The central strut of a robot's module ends in a ball, about which the next plate tilts and turns. We need two of these ends.

Ball centre as origin. A bronze socket and cap enclose a 34 mm ball with 0.06 mm of play. The cap's lip is 30.8 mm across, 7.2 mm from the centre on the strut's side; its mouth widens to 39.8 mm at 11 mm, where the cap ends. The plate tilts 30° in any direction, and nothing may touch the cap. The strut's rod is 30 mm across. Its end face lies 34 mm from the centre and has an M20 x 1.5 thread, 22 mm deep.

Loads: 5,500 N along the strut, pushing or pulling, and up to about 2,350 N sideways at the ball, from changing directions. Grease is put in by hand. The piece is tightened with an open spanner after the plate is in place.

Side load sizes this part. It acts at the ball and bends the neck, whose narrow part ends 22 mm away. With a 15 mm neck that is 2,350 x 22 / 331 = 156 MPa, plus 31 MPa from thrust. An 11 mm neck would see almost 400 MPa from bending alone, too much for a load that keeps changing direction. A 15 mm neck still tilts about 37° before it meets the cap's lip.

It is turned in one piece from tempered 42CrMo4. The ball is induction-hardened and ground, with a 1 mm fillet into the neck. A small flat on its crown keeps a pocket of grease.

Behind the neck a 45° cone leads to a 24 mm collar, which shuts on the rod's end. Two flats, 21 mm apart, take the spanner, well outside the cap. The M20 x 1.5 thread is 20 mm long, so it never bottoms in the rod, and a rounded run-out spares it a sharp notch.

The part in CadQuery (millimetres):

```python
"""Column ball stud."""

import math
import cadquery as cq

NECK_FILLET = 1


class LARGE:
    """Sizes of the outer legs of modules 1 and 2, and of their joints."""
    stud_thread, stud_thread_length = (20, 1.5), 20
    # ball joint
    ball, neck_length, neck_blend, collar, collar_flats, stud_length = 34, 22, 1, 24, 21, 34


class COLUMN(LARGE):
    """The centre legs of modules 1 and 2: the large drive in a wider body, with a long round guide."""
    neck = 15


def sin(degrees):
    return math.sin(math.radians(degrees))


def cos(degrees):
    return math.cos(math.radians(degrees))


def relief(thread):
    """Diameter and width of the run-out behind a male thread."""
    d, pitch = thread
    return d - 1.5 * pitch, 2 * pitch


def stud_profile(s):
    """From the threaded end, through a round run-out, to where the neck meets the ball."""
    d, pitch = s.stud_thread
    end, (neck, width) = -s.stud_length - s.stud_thread_length, relief(s.stud_thread)
    cone = s.neck_length + (s.collar - s.neck) / 2
    return [(d / 2 - pitch, end), (d / 2, end + pitch), (d / 2, -s.stud_length - width), (neck / 2, -s.stud_length - pitch), (neck / 2 + pitch, -s.stud_length),
            (s.collar / 2, -s.stud_length), (s.collar / 2, -cone), (s.neck / 2, -s.neck_length), (s.neck / 2, -math.sqrt(s.ball ** 2 - s.neck ** 2) / 2)]


def stud_crown(s):
    """Radius and height of the flat on the ball, which keeps a pocket of grease."""
    return s.ball / 2 * sin(12), s.ball / 2 * cos(12)


s = COLUMN

points, crown = stud_profile(s), stud_crown(s)
part = (
    cq.Workplane("XZ")
    .moveTo(*crown)
    .lineTo(0, crown[1])
    .lineTo(0, points[0][1])
    .polyline(points[:3], includeCurrent=True)
    .threePointArc(points[3], points[4])
    .polyline(points[5:], includeCurrent=True)
    .threePointArc((s.ball / 2, 0), crown)
    .close()
    .revolve(360, (0, 0, 0), (0, 1, 0))
)
for corner, radius in zip(points[-2:], (s.neck_blend, NECK_FILLET)):
    part = part.edges(cq.selectors.NearestToPointSelector((0, 0, corner[1]))).fillet(radius)

flats = (  # flats for the spanner
    cq.Workplane("XY", origin=(0, 0, -s.stud_length))
    .pushPoints([(way * (s.collar_flats + s.collar) / 2, 0) for way in (1, -1)])
    .rect(s.collar, s.collar)
    .extrude(s.stud_length - s.neck_length)
)

result = part.cut(flats)
```
